On a solar tracker, the ends of the crossbeam are propped by sloping braces. This part, used in pairs, hangs under the beam's end seat and holds a brace's upper bolt.

- The seat's flat underside lies 68 mm above the bolt's axis. It runs from 125 mm on the mast's side of the axis to 135 mm on the outer side.
- The bolt is M16, with 30 mm washers.
- The brace comes up from the mast at 26.7° to the level. In the worst gust it pushes with 25 kN, half on each part; in uplift it pulls with 15 kN.
- There is nothing else to fix to.
- It hangs in the open, in rain.

We need 1200 a year, four for each tracker.

The brace's push is mostly level, so it bends the lug about its root under the seat. Each lug takes 12.5 kN, of which 12.5 x cos 26.7° = 11.2 kN is level, 68 mm below the seat. A root 100 mm long and 8 mm thick has 13.3 cm³, so it sees 11.2 x 68 / 13.3 = 57 MPa. That is low for S355 and leaves room for the weld.

The root runs from 35 mm on the mast's side of the hole to 65 mm outside it. From there the edges run as tangents to a round end of 35 mm radius, so there is no notch. Around the 17.5 mm hole 26 mm of steel remains, and the bolt bears with 12500 / (16 x 8) = 98 MPa.

It is laser-cut from plate and tumbled, then welded to the seat and galvanised with it.

The part in build123d (millimetres):

```python
"""Brace lug."""

from math import acos, atan2, degrees, hypot
from build123d import *

BEAM_W = 80
BEAM_Z = 2630
SEAT_T = 12
SEAT_Z = BEAM_Z - BEAM_W / 2 - SEAT_T
BRACE_HIGH = (1675, 2510)
LUG_T = 8
CLEAR = {2: 2.2, 3: 3.2, 4: 4.5, 5: 5.5, 6: 6.6, 8: 9, 10: 11, 12: 13.5, 16: 17.5}


def lug_outline(r, *points):
    """A round end about the origin, with tangents to the first and last of the corners, which run anticlockwise."""
    touch = [Vector(r, 0).rotate(Axis.Z, degrees(atan2(y, x) + side * acos(r / hypot(x, y))))
             for (x, y), side in ((points[0], -1), (points[-1], 1))]
    with BuildSketch() as outline:
        with BuildLine():
            sides = Polyline(touch[0], *points, touch[1])
            TangentArc(touch[1], touch[0], tangent=sides % 1)
        make_face()
    return outline.sketch


rise = SEAT_Z - BRACE_HIGH[1]
with BuildPart() as p:
    extrude(lug_outline(35, (65, rise), (-35, rise)), LUG_T)
    Hole(CLEAR[16] / 2)

result = p.part
```
